- Spans the inlet of a turbo pump and holds the still half of its upper magnet bearing, plus a safety bearing. Gas must pass it freely.
- Datum: rotor's top face, heights up.
- Seat: a ring of 71 bore and 72.9 outside, rim at +1.6, floor at +0.2. The housing, bore 73, presses down at +4.1 outside 68 across.
- Rotor's hollow: bore 14 from −4.5 to −15.5, then 15 down to −30.2.
- Three magnet rings 13 x 9 x 3, lowest face at −15.35, must slide 0.8 either way. Above them a nut, M10 x 0.5; below them a wave spring, 4 high, on a DIN 6799 clip size 6.
- Safety bearing 3 x 7 x 3, underside at −24.7; the shaft's tip reaches −21.9.
- Loads: 13 N up and about 5 N sideways at the magnets; 560 N down on the rim from the chamber's weight and air pressure, besides the clamping. High vacuum, 80 °C.
- One per pump, 1,500 a year.

Magnets, safety bearing and outer seat must share one axis, so rim and stem are one piece of 6061, turned, with the gas windows milled afterwards.

Three arms, 4 wide and 3.5 high, leave about nine tenths of the area between hub and rim open. Taken as plain cantilevers 27.5 long under the 13 N, they see (13/3 × 27.5)/8.2 = 15 MPa, which is little for this alloy. Window corners have a 2.7 radius, which suits an end mill.

The rim's 70.96 spigot centres in the ring, and its shoulder rests on the ring's edge, where 560 N over 215 mm² adds 2.6 MPa to the clamping.

The stem is 8.96 across, so the 9 mm magnet rings slide when the nut is turned. The M10 thread starts above them. At the lower end a 7.04 bore, 3 deep, takes the safety bearing with room for adhesive. A 5 mm bore above it clears the shaft's tip and ends below the clip groove, which leaves a solid 6 mm core there.

The model, in CadQuery:

```python
"""Bearing carrier. Heights run up from the pump's underside; the datum, the rotor's top face, is at 140.2."""

import cadquery as cq

STACK_R = 36.5
SLIP = 0.05
TIP_R = 33.5
LOW_HUB = 24
HIGH_HUB = 15
ROW_GAP = 0.6
LOW_PITCH = 4.8
HIGH_PITCH = 8
ROWS = [(107.8 + k * LOW_PITCH, 2, 20, LOW_HUB) for k in range(4)] + [(128.6 + k * HIGH_PITCH, 3.6, 40, HIGH_HUB) for k in range(2)]  # underside, height, blade angle, hub
ROTOR_TOP = ROWS[-1][0] + ROWS[-1][1]
RING_R, NEST_R, NEST_PLAY, NEST_H = STACK_R - SLIP, 35.5, 0.02, 1  # the carrier's spigot centres in the recess of the seat ring
CARRIER_Z, CARRIER_T, MAGNET_H, MAGNET_LIFT = ROTOR_TOP + ROW_GAP, 3.5, 3, 0.15
STACK_TOP = CARRIER_Z + CARRIER_T
FIXED_MAGNET = (9, 13)
MAGNET_TOP = ROTOR_TOP - 6.5
MAGNET_Z = [MAGNET_TOP - MAGNET_H * k for k in (3, 2, 1)]
STEM_R = FIXED_MAGNET[0] / 2 - 0.02
STEM_Z = 115.5
STEM_THREAD = (135, 139.5)
WAVE_H = 4
E_CLIP_T = 0.7
E_CLIP_Z = MAGNET_Z[0] + MAGNET_LIFT - WAVE_H - E_CLIP_T
CARRIER_OUTSIDE = [(STEM_R, STEM_Z), (STEM_R, STEM_THREAD[0]), (5, STEM_THREAD[0] + 0.5), (5, CARRIER_Z), (NEST_R - NEST_PLAY, CARRIER_Z), (NEST_R - NEST_PLAY, CARRIER_Z + NEST_H),
                   (RING_R, CARRIER_Z + NEST_H), (RING_R, STACK_TOP - 0.5), (STACK_R - 0.5, STACK_TOP)]
CARRIER_BORE, E_CLIP_GROOVE = [(3.52, STEM_Z), (3.52, STEM_Z + 3), (2.5, STEM_Z + 3), (2.5, STEM_Z + 3.5)], (3, E_CLIP_Z, E_CLIP_Z + 0.8)


def turned(points):
    """Half a section, (radius, height), revolved about Z."""
    return cq.Workplane("XZ").polyline(points).close().revolve(360, (0, 0, 0), (0, 1, 0))


def groove(root, z0, z1):
    return turned([(root, z0), (root + 30, z0), (root + 30, z1), (root, z1)])


carrier = turned([*CARRIER_OUTSIDE, (0, STACK_TOP), (0, CARRIER_BORE[-1][1]), *CARRIER_BORE[::-1]])
carrier = carrier.cut(groove(*E_CLIP_GROOVE))

windows = cq.Workplane("XY", origin=(0, 0, CARRIER_Z)).circle(TIP_R).circle(6).extrude(CARRIER_T)
spoke = cq.Workplane("XY", origin=(TIP_R, 0, CARRIER_Z)).rect(2 * TIP_R, 4).extrude(CARRIER_T)
for angle in (0, 120, 240):
    windows = windows.cut(spoke.rotate((0, 0, 0), (0, 0, 1), angle))
windows = windows.edges("|Z").fillet(2.7)

result = carrier.cut(windows)
```
